A painting robot's spray gun comes off for cleaning and must return to the same place without new calibration. We need the piece that joins it to the adapter on the arm. One per robot, 150 a year.

Measure from the centre of the adapter's mounting face, x forward, d downward. The adapter has a flat, 32 mm wide, from d = 16 to 52. It has M6 threads at x = 0, d = 26 and 44, and seats for 4 mm dowels at x = ±10, d = 35, 7 mm deep.

The gun's flank lies in the same plane. Its body's middle is at x = 8, d = 156, and it sprays forward, tipped 12° down. It has two M6 threads 28 mm apart along the spray line, and two dowel seats 20 mm apart square to it, also 7 mm deep. On adapter and gun alike, one seat is a round hole and the other a slot that points at it, so the dowels' distance may stray a little.

The gun weighs 0.65 kg. A collision can push its middle sideways with 150 N before the arm stops. Thinner is everywhere.

Both mounting faces lie in one plane, so a flat plate does the job without a bend.

The sideways push sets the thickness. The plate is 30 mm wide to suit the flat. Pushed away from the adapter, it bends most at the lower screw, where the lever is 156 − 44 = 112 mm and the hole leaves 30 − 6.6 = 23.4 mm of width. At 6 mm that gives 150 × 112 / 140 = 120 MPa, less than half of the 276 MPa at which 6061-T6 yields. Bare aluminium also stands thinner, with no paint to lift.

The plate starts at d = 17, 1 mm clear of the adapter's step, and widens to 52 mm behind the gun to take its tilted hole pattern. The corners are rounded 6 mm.

Four 4 mm dowels are pressed into the plate and stand 6 mm out: two find the adapter, two the gun. The 6.6 mm screw holes only clamp. The laser cuts the outline, and the dowel holes are reamed 0.02 mm under size.

The part in build123d (millimetres):

```python
"""Gun plate. The origin is the centre of the adapter's mounting face; x looks forward, z up (d = -z), and the adapter's flat lies on y = 8."""

from build123d import *

PIN_PRESS = 0.02
ADAPTER_FLAT = 8
ADAPTER_HOLES = (26, 44)
GUN_REACH, GUN_DROP, GUN_TILT, GUN_W, GUN_HOLES, GUN_PLATE_T = 156, 8, 12, 44, 28, 6
GUN_DOWEL = 4
GUN_DOWELS = 20
CLEAR = {2.5: 2.9, 3: 3.4, 4: 4.5, 5: 5.5, 6: 6.6, 8: 9, 10: 11}
FLIP = Rot(180, 0, 0)


def half_section(*corners):
    """Half the section of a round piece from (diameter, z, edge): an edge over 0 is a chamfer, under 0 a radius."""
    with BuildSketch(Plane.XZ) as section:
        with BuildLine():
            Polyline(*[(c[0] / 2, c[1]) for c in corners], close=True)
        make_face()
        for d, z, edge in (c for c in corners if len(c) == 3):
            corner = section.vertices().sort_by_distance((d / 2, z, 0))[0]
            chamfer(corner, edge) if edge > 0 else fillet(corner, -edge)
    return section.sketch


def cutter(*steps):
    """The room of a hole below z = 0, from (diameter, depth) down its wall."""
    with BuildPart() as room:
        revolve(half_section((0, 1), (steps[0][0], 1), *[(d, -z) for d, z in steps[1:]]), Axis.Z)
    return room.part


def plain(d, depth):
    return cutter((d, 0), (d, depth), (0, depth))


def holes(room, places):
    """Sinks that hole at each place; a place's +z points out of the metal."""
    with Locations(*places):
        add(room, mode=Mode.SUBTRACT)


def facing(way, *points):
    turn = {"+x": Rot(0, 90, 0), "-x": Rot(0, -90, 0), "+y": Rot(-90, 0, 0), "-y": Rot(90, 0, 0), "+z": Pos(), "-z": FLIP}[way]
    return [Pos(*p) * turn for p in points]


def adapter_screws(y):
    return facing("+y", *[(0, y, -z) for z in ADAPTER_HOLES])


def adapter_dowels(y):
    return facing("+y", *[(x, y, -sum(ADAPTER_HOLES) / 2) for x in (-GUN_DOWELS / 2, GUN_DOWELS / 2)])


GUN_AT = Pos(GUN_DROP, ADAPTER_FLAT - GUN_W / 2, -GUN_REACH) * Rot(0, 90 + GUN_TILT, 0)  # in the adapter's frame; it sprays along its +z


def gun_screws(y):
    return facing("+y", (0, y, -GUN_HOLES / 2), (0, y, GUN_HOLES / 2))


def gun_dowels(y):
    return facing("+y", (-GUN_DOWELS / 2, y, 0), (GUN_DOWELS / 2, y, 0))


def plate_dowels():
    """On the gun plate's outside, in the adapter's frame."""
    return adapter_dowels(ADAPTER_FLAT + GUN_PLATE_T) + [GUN_AT * p for p in gun_dowels(GUN_W / 2 + GUN_PLATE_T)]


outside = ADAPTER_FLAT + GUN_PLATE_T
with BuildPart() as plate:
    with BuildSketch(Plane.XZ.offset(-outside)) as outline:
        root = -ADAPTER_HOLES[0] + 9
        Polygon((15, root), (-15, root), (-15, 70 - GUN_REACH), (GUN_DROP - 26, 30 - GUN_REACH), (GUN_DROP - 26, -GUN_REACH - 16),
                (GUN_DROP + 26, -GUN_REACH - 16), (GUN_DROP + 26, 14 - GUN_REACH), (15, 70 - GUN_REACH), align=None)
        fillet(outline.vertices(), 6)
    extrude(amount=GUN_PLATE_T, dir=(0, -1, 0))
    holes(plain(CLEAR[6], GUN_PLATE_T), adapter_screws(outside) + [GUN_AT * p for p in gun_screws(GUN_W / 2 + GUN_PLATE_T)])
    holes(plain(GUN_DOWEL - PIN_PRESS, GUN_PLATE_T), plate_dowels())

result = plate.part
```
